- Body of an underwater gripper: joins two fingers and their servo to a wrist.
- Datum: wrist centre; x forward, pitch axis along y.
- Wrist block: y = ±30, sweeping 42 mm round the pitch axis. The heads of its yaw pivots, 32 mm across with 0.6 mm chamfers, end at z = ±46.5. The body pitches ±60° about it. A code ring, 39 mm across and 0.6 mm thick, is glued to the body's face at y = -31, toward the block. Two hubs enter from outside, with 26.96 mm pilots, flanges on faces at y = ±39 and eight M3 screws on a 33 mm circle.
- Finger links, z = -8 to 8, swing on fixed 5 mm pins at (86, ±18) and (80, ±32), with 38 mm gears on the first two, down to z = -16.5.
- Servo 20 x 40 x 25, centred at (61.8, -20), from z = -8 to 17, with two M3 threads 28 mm apart in its upper end. Its 20 mm pinion, at (61.8, -30) and down to z = -16.5, drives the gear at (86, -18). Its lead comes from the wrist.
- A flat cover closes the underside at z = -17.
- 1 kg held at x = 148; wrist peak 4 N m.
- Sea water, beside bronze gears. Four a year.

One block of 6061-T6 holds pins, servo and wrist seats in line, which a bolted set would have to be adjusted for. It is milled: pockets and outline first, then the two straps from both sides. The cutter can't leave sharp corners between the straps' inner faces and the body, at (49, ±31), nor, from the side, where the straps' edges meet the body, at x = 49, z = ±13. All of these have a 3.5 mm radius, which a 6 mm cutter leaves. The body stands only 17 - 13 = 4 mm beyond the lower edges, so a larger one wouldn't fit there, and with one radius corners and edges run into each other. It starts at x = 45.5, 3.5 mm clear of the block's 42 mm. The heads of the yaw pivots reach further, but only within y = ±16, and the radius begins at y = ±27.5. The straps' outer faces are milled with the cutter's end, which can leave their corners with the body sharp.

The body starts at x = 49, 7 mm clear of the turning wrist block. The heads of the yaw pivots come closer: at 60° of pitch they leave 49 - (15.4 × cos 60° + 46.5 × sin 60°) = 1.0 mm, so the body can't start further back. The straps are 8 mm thick and start 1 mm outside the block, of which the code ring leaves 0.4 mm on its side. Each has a 27 mm bore and eight threads for its hub. The wrist's peak enters through one strap, whose 26 mm neck sees 4,000 / (8 × 26² / 6) = 4.4 MPa.

The link pocket is open at the front and sides so that the links can swing. Its floor at z = 8.3 keeps 11.7 mm of metal, in which the pins are pressed into 4.98 mm holes. The servo sinks deeper, to a 3 mm floor with two countersunk holes. A 5 mm hole in the rear wall lets its lead in. An M4 thread in the pocket takes a zinc button, which protects the aluminium beside the bronze.

The part in CadQuery (millimetres):

```python
"""Palm."""

import math
import cadquery as cq

PALM_ANODE_X = 94
ANODE_STUD = 5
MODULE = 1
GEAR_TEETH = 36
PINION_TEETH = 18
MESH = MODULE * (GEAR_TEETH + PINION_TEETH) / 2
STRAP_Y, STRAP_W, STRAP_R, STRAP_NECK, WRIST_HUB_PCD, STRAP_BORE = 31, 8, 20, 26, 33, 27
STRAP_ROOT_R = 3.5  # for a 6 mm cutter; the body stands only 4 mm beyond the straps' lower edges
PALM_X0, PALM_X1, PALM_Y, PALM_FRONT, PALM_BACK = 49, 106, 54, 20, -17
LINK_T = 16
PIN_D = 5
PIN_TIGHT = 0.02
INNER_PIVOT, OUTER_PIVOT = (86, MODULE * GEAR_TEETH / 2), (80, 32)
JAW_PINION = (INNER_PIVOT[0] - math.sqrt(MESH**2 - 12**2), -INNER_PIVOT[1] - 12)
SERVO_L = 40
SERVO_W = 20
SERVO_H = 25
SERVO_SHIFT = 10
PALM_SCREWS = [(56, -47), (56, 47), (56, 14)]
PITCHES = {2: 0.4, 2.5: 0.45, 3: 0.5, 4: 0.7, 5: 0.8, 6: 1, 8: 1.25, 12: 1.75}
CORES = {2: 1.6, 2.5: 2.05, 3: 2.5, 4: 3.3, 5: 4.2, 6: 5, 8: 6.8, 12: 10.2}
CLEAR = {2.5: 2.9, 3: 3.4, 4: 4.5, 5: 5.5, 6: 6.6, 8: 9}
RUN_OUT = 3  # pitches that a tap drill goes past its thread


def tap(m, depth):
    """A blind thread that goes up from the origin, with the tap drill's run-out and point."""
    core, deep = CORES[m] / 2, depth + RUN_OUT * PITCHES[m]
    tip = deep + core * math.tan(math.radians(31))
    return (
        cq.Workplane("XZ")
        .polyline([(0, 0), (m / 2, 0), (m / 2, depth), (core, depth), (core, deep), (0, tip)])
        .close()
        .revolve(360, (0, 0, 0), (0, 1, 0))
    )


PALM_OUTLINE = [(PALM_X0, -PALM_Y), (90, -PALM_Y), (PALM_X1, -34), (PALM_X1, 34), (90, PALM_Y), (PALM_X0, PALM_Y)]
INNER_PINS = [(INNER_PIVOT[0], side * INNER_PIVOT[1]) for side in (-1, 1)]
OUTER_PINS = [(OUTER_PIVOT[0], side * OUTER_PIVOT[1]) for side in (-1, 1)]
SERVO_SPOT, SERVO_FACE = (JAW_PINION[0], JAW_PINION[1] + SERVO_SHIFT), -LINK_T / 2
SERVO_SCREWS = [(SERVO_SPOT[0], SERVO_SPOT[1] + y) for y in (-14, 14)]
PALM_FLOOR = LINK_T / 2 + 0.3

piece = (
    cq.Workplane("XY", origin=(0, 0, PALM_BACK))
    .polyline(PALM_OUTLINE)
    .close()
    .extrude(PALM_FRONT - PALM_BACK)
    .edges("|Z and (not <X)")
    .fillet(6)
)

for y in (STRAP_Y, -STRAP_Y - STRAP_W):
    strap = (
        cq.Workplane("XZ", origin=(0, y + STRAP_W, 0))
        .circle(STRAP_R)
        .extrude(STRAP_W)
        .moveTo(PALM_X0 / 2, 0)
        .rect(PALM_X0, STRAP_NECK)
        .extrude(STRAP_W)
        .edges("|Y")
        .edges("<X")
        .fillet(12)
    )
    piece = piece.union(strap)

roots = cq.selectors.BoxSelector(
    (PALM_X0 - 0.01, -(STRAP_Y + STRAP_W - 1), -(STRAP_NECK / 2 + 1)),
    (PALM_X0 + 0.01, STRAP_Y + STRAP_W - 1, STRAP_NECK / 2 + 1),
)
piece = piece.edges(roots).fillet(STRAP_ROOT_R)  # all but the outer faces' corners, which the cutter's end leaves sharp

# bore and bolt circle, through both straps
strap_face = cq.Workplane("XZ", origin=(0, STRAP_Y + STRAP_W, 0))
piece = (
    piece.copyWorkplane(strap_face)
    .circle(STRAP_BORE / 2)
    .cutBlind(2 * (STRAP_Y + STRAP_W))
    .copyWorkplane(strap_face)
    .polarArray(WRIST_HUB_PCD / 2, 22.5, 360, 8)
    .circle(3 / 2)
    .cutBlind(2 * (STRAP_Y + STRAP_W))
)

# room for the links and gears
pocket = (
    cq.Workplane("XY", origin=(0, 0, PALM_BACK))
    .polyline([(74, -70), (120, -70), (120, 70), (74, 70), (74, 40), (63, 40), (63, 4), (52, 4), (52, -42), (74, -42)])
    .close()
    .extrude(PALM_FLOOR - PALM_BACK)
    .edges("|Z")
    .edges(cq.selectors.BoxSelector((50, -50, PALM_BACK), (75, 50, PALM_FRONT)))
    .fillet(4)
)
servo = (
    cq.Workplane("XY", origin=(*SERVO_SPOT, PALM_BACK))
    .rect(SERVO_W + 1, SERVO_L + 1)
    .extrude(SERVO_FACE + SERVO_H - PALM_BACK)
    .edges("|Z")
    .fillet(3.5)
)
piece = piece.cut(pocket).cut(servo)

# pins and servo screws, from the front
front = cq.Workplane("XY", origin=(0, 0, PALM_FRONT))
piece = (
    piece.copyWorkplane(front)
    .pushPoints(INNER_PINS + OUTER_PINS)
    .hole(PIN_D - PIN_TIGHT, 12)
    .copyWorkplane(front)
    .pushPoints(SERVO_SCREWS)
    .cskHole(CLEAR[3], 2 * (1.12 * 3 + 0.05), 90, depth=4)
)

for x, y in PALM_SCREWS:
    piece = piece.cut(tap(3, 8).translate((x, y, PALM_BACK)))
piece = piece.cut(cq.Workplane("YZ", origin=(PALM_X0, 0, -4)).circle(5 / 2).extrude(8))
piece = piece.cut(tap(4, ANODE_STUD + 1).translate((PALM_ANODE_X, 0, PALM_FLOOR)))

result = piece
```
